This part closes the top of an engine enclosure whose air may reach 150 °C. The enclosure's walls are 1.5 mm aluminium sheet with level top edges. From the outer left front corner, the right wall's outer face is 480.5 mm across, and the rear shield's back face is 400.5 mm rearward. The part stays with the side and front walls when they are lifted off the shield. A hand must reach the spark plug through an opening of at least 180 × 160 mm, centred 116.5 mm across and 286.5 mm back. Its cover is held by four M6 screws at 198 × 178 mm about that centre. A petrol fitting hangs over that opening, 12 mm above the walls, and no drip may enter there or at the shield. We build 200 a year.

Heat and a joint to aluminium walls settle the material: 5052 sheet, 1.5 mm thick, which can be welded to the walls in one unbroken seam. At 200 a year it is laser-cut and bent once. The kerb round the opening is a strip of the same sheet, bent to shape and welded on along its outside in one unbroken seam.

The rear edge turns down 15 mm behind the shield, leaving 1.5 mm between them. A drip running off the back therefore falls outside, and the roof still lifts straight off.

The opening is 190 × 170 mm with 30 mm corner radii. Those large corners leave about 12 mm between the kerb and each screw hole. The four holes are 9 mm, for rivet nuts, because 1.5 mm sheet is too thin to hold an M6 thread. The nuts are sealed and have closed ends, since they sit outside the kerb, where petrol may run.

The kerb stands 6 mm above the roof. Under a cover lying bare on a flat roof, petrol from the fitting above would creep into the hot enclosure. A gasket there would not surely stop it: between screws up to 198 mm apart, the thin sheets bow and hardly squeeze it. The cover's designer is asked to rest the cover on the kerb and to turn its rim down outside, to 1.5 mm above the roof, so that petrol drips off there. Each screw needs a 6 mm sleeve under the cover and a sealing washer under its head, and is an M6 × 20. Until the cover is made and fitted so, the opening is not safe from drips, and the engine must not run. Roof, kerb and a 1.5 mm cover take 9 of the 12 mm under the petrol fitting.

The model, in CadQuery:

```python
"""Engine roof. Its lip hangs behind the heat shield, so that no drip gets in there.

x runs to the right, y forward, and z up from the walls' top edges; the enclosure's outer left front corner is at x = -126.5, y = 656.5.
"""

import cadquery as cq

RIVET_NUT = {4: (6, 15), 6: (9, 11), 8: (11, 14)}  # hole and length; thin walls take these in place of a thread, and the M4 has a closed end
NUT_HOLE = RIVET_NUT[6][0]
HULL_X = 354
T = 1.5  # covers
SHIELD_Y = 256
SHROUD_X = -125
SHROUD_Y = 655
ROOF_LIP = 15
HATCH_AT = (-10, 370)
HATCH = (190, 170, 30)
HATCH_SCREW_PITCH = (198, 178)
KERB_H = 6  # round the hatch's opening, against petrol that runs over the roof


def hatch_block(more, z0, z1):
    """The hatch's opening, so much larger all round."""
    w, length, r = HATCH
    return (
        cq.Workplane("XY", origin=(*HATCH_AT, z0))
        .rect(w + 2 * more, length + 2 * more)
        .extrude(z1 - z0)
        .edges("|Z")
        .fillet(r + more)
    )


rear = SHIELD_Y - T
roof = (
    cq.Workplane("YZ", origin=(SHROUD_X - T, 0, 0))
    .moveTo(rear, -ROOF_LIP)
    .lineTo(rear, -T)
    .tangentArcPoint((T, T))
    .lineTo(SHROUD_Y + T, 0)
    .lineTo(SHROUD_Y + T, T)
    .lineTo(rear + T, T)
    .tangentArcPoint((-2 * T, -2 * T))
    .lineTo(rear - T, -ROOF_LIP)
    .close()
    .extrude(HULL_X - SHROUD_X + T)
)
roof = roof.union(hatch_block(T, T, T + KERB_H))  # the kerb, solid until the opening is cut
roof = roof.cut(hatch_block(0, 0, T + KERB_H))
nut_holes = (
    cq.Workplane("XY", origin=(*HATCH_AT, 0))
    .rarray(*HATCH_SCREW_PITCH, 2, 2)
    .circle(NUT_HOLE / 2)
    .extrude(T)
)
roof = roof.cut(nut_holes)  # for sealed rivet nuts with closed ends

result = roof
```
